A camera window is cleared by one small wiper, and this arm links its motor to its blade. The motor's shaft is 5 mm in diameter with a flat 2 mm from its centre; the arm lies on a shoulder 6.5 mm above the glass and is clamped by an M3 screw over a 10 mm washer. The rubber blade is 44 mm long. It is glued on by a saddle, 5 mm long and 4 mm wide, whose middle lies 45 mm from the shaft and, with the lip on the glass, 2.5 mm below the shoulder's plane. The lip needs about 1 N, and the arm swings through 70 degrees in rain and sun. Build rate: 300 a year.

The blade needs a steady 1 N, so the arm itself is the spring: a leaf of 0.46 mm stainless 301, with no pivot or coil to corrode.

The leaf is 5 mm wide and starts at a bend 9 mm from the shaft, which leaves 36 mm to the saddle. The arm flexes from the washer's edge on, 5 mm from the shaft, so 40 mm count for its stiffness: 3 x 190,000 x 0.0406 / 40³ = 0.36 N/mm. In use it slopes down 4 degrees, which brings it to the saddle. Bent 3 degrees further than that, it would press with only 0.7 N. So it must be bent 4 degrees further, to 8 in all; fitting it then lifts the end 2.5 mm and presses with about 0.9 N. The stress where the leaf leaves the eye is near 200 MPa, low for spring steel.

The eye is 11 mm across, enough for the washer, and blends into the leaf with 3 mm radii. Its D-shaped hole takes the drive from the shaft's flat. The blank is laser-cut from strip, bent, tumbled and painted.

CAD program (CadQuery, mm):

```python
"""Wiper arm, drawn as it sits on the glass, with its bend at 4 degrees. It is made with a bend of 8, and the difference presses the blade."""

from math import cos, radians, sin, sqrt, tan
import cadquery as cq

T05 = 0.46
BEND_RADIUS = 2
WIPER_LENGTH = 70
WIPER_RISE = 6.5
WIPER_BLADE = 44
WIPER_KNEE = 9
WIPER_BEND = 4

WIPER_SADDLE = WIPER_LENGTH - 3 - WIPER_BLADE / 2


def under_the_arm(x):
    return (WIPER_KNEE - x) * tan(radians(WIPER_BEND))


eye, width, end = 5.5, 5, WIPER_SADDLE + 4
bend = radians(WIPER_BEND)
bend_start = WIPER_KNEE - BEND_RADIUS * tan(bend / 2)
outer_radius = BEND_RADIUS + T05

# the bent sheet, from the side
sheet = (
    cq.Workplane("XZ", origin=(0, eye + 1, 0))
    .moveTo(-eye - 1, 0)
    .lineTo(bend_start, 0)
    .tangentArcPoint(
        (bend_start + BEND_RADIUS * sin(bend), BEND_RADIUS * (cos(bend) - 1)), relative=False
    )
    .lineTo(end + 1, under_the_arm(end + 1))
    .lineTo(end + 1 + T05 * sin(bend), under_the_arm(end + 1) + T05 * cos(bend))
    .lineTo(bend_start + outer_radius * sin(bend), outer_radius * cos(bend) - BEND_RADIUS)
    .tangentArcPoint((bend_start, T05), relative=False)
    .lineTo(-eye - 1, T05)
    .close()
    .extrude(2 * (eye + 1))
)

# the outline, from above
outline = (
    cq.Workplane("XY", origin=(0, 0, -WIPER_RISE))
    .circle(eye)
    .extrude(2 * WIPER_RISE)
    .union(
        cq.Workplane("XY", origin=(end / 2, 0, -WIPER_RISE))
        .slot2D(end, width)
        .extrude(2 * WIPER_RISE)
    )
    .edges("|Z")
    .edges(cq.selectors.BoxSelector((4, -eye, -WIPER_RISE), (6, eye, WIPER_RISE)))
    .fillet(3)
)

# a D hole for the shaft's flat
flat = sqrt(2.6**2 - 2.1**2)
shaft_hole = (
    cq.Workplane("XY")
    .moveTo(2.1, flat)
    .threePointArc((-2.6, 0), (2.1, -flat))
    .close()
    .extrude(T05)
)

result = sheet.intersect(outline).cut(shaft_hole)
```
